A rubber bellows seals the gap between an actuator's front wall and its moving shaft. This part holds the bellows' rear lip against the wall, from inside the bellows.

Datum: the wall's outer face, on the shaft axis; z forward.

- Wall: 3 mm thick, 21 mm bore, four M2 threads on a 25 mm circle at 45°
- Bellows lip: silicone, 29.4 mm bore, 1.2 mm thick, flat out to 32 mm diameter; it needs 0.25 mm of squeeze, the same all round
- Bellows folds: 33 mm clear inside
- Shaft: 18 mm, with a 20 mm collar that comes back to z = 4.6 in an overrun; other moving parts, outside 20 mm, come back to z = 6.1
- Screw heads are 2 mm high and 3.8 mm across
- Dust and dry air
- 200 a year

The squeeze should not depend on how hard someone turns an M2 screw. So the ring has a boss that meets the wall: 29 mm across, to enter the lip's 29.4 mm bore, and 0.95 mm high. When it touches metal, the 1.2 mm lip is squeezed by exactly 0.25 mm.

Outside the boss a rim of 32 mm presses on the lip, 0.5 mm clear of the folds. The bore is 21 mm like the wall's, so the shaft and its collar pass freely.

The ring is 3 mm thick in all, so the screw heads end at z = 5. In an overrun that leaves 1.1 mm to the moving parts outside the collar. The collar itself comes 0.4 mm behind the tops of the heads, but it passes inside them, with 12.5 - 1.9 - 10 = 0.6 mm between. The four holes of 2.4 mm lie inside the boss, so no screw passes through the seal.

It is turned from 6061 tube, parted, faced and drilled. The outer front edge is chamfered, as silicone folds move beside it. It is then anodised.

The model, in CadQuery:

```python
"""Lip ring. Its boss meets the wall when the lip is squeezed."""

import math
import cadquery as cq

CLEAR = {2: 2.4, 2.5: 2.9, 3: 3.4, 4: 4.5}
LEAD_IN = 0.3
SHAFT_BORE = 21
BEAD, SQUEEZE = 1.2, 0.25
LIP_RING_D, LIP_RING_T, LIP_RING_BOSS, LIP_PCD = 32, 3, 29, 25
LIP_SCREWS = [(LIP_PCD / 2 * math.cos(math.radians(a)), LIP_PCD / 2 * math.sin(math.radians(a))) for a in range(45, 360, 90)]

ring = (
    cq.Workplane("XY")
    .circle(LIP_RING_BOSS / 2)
    .extrude(BEAD - SQUEEZE)
    .faces(">Z")
    .workplane()
    .circle(LIP_RING_D / 2)
    .extrude(LIP_RING_T - BEAD + SQUEEZE)
    .faces(">Z")
    .edges()
    .chamfer(LEAD_IN)
    .faces(">Z")
    .workplane(origin=(0, 0, LIP_RING_T))
    .hole(SHAFT_BORE)
    .pushPoints(LIP_SCREWS)
    .hole(CLEAR[2])
)

result = ring
```
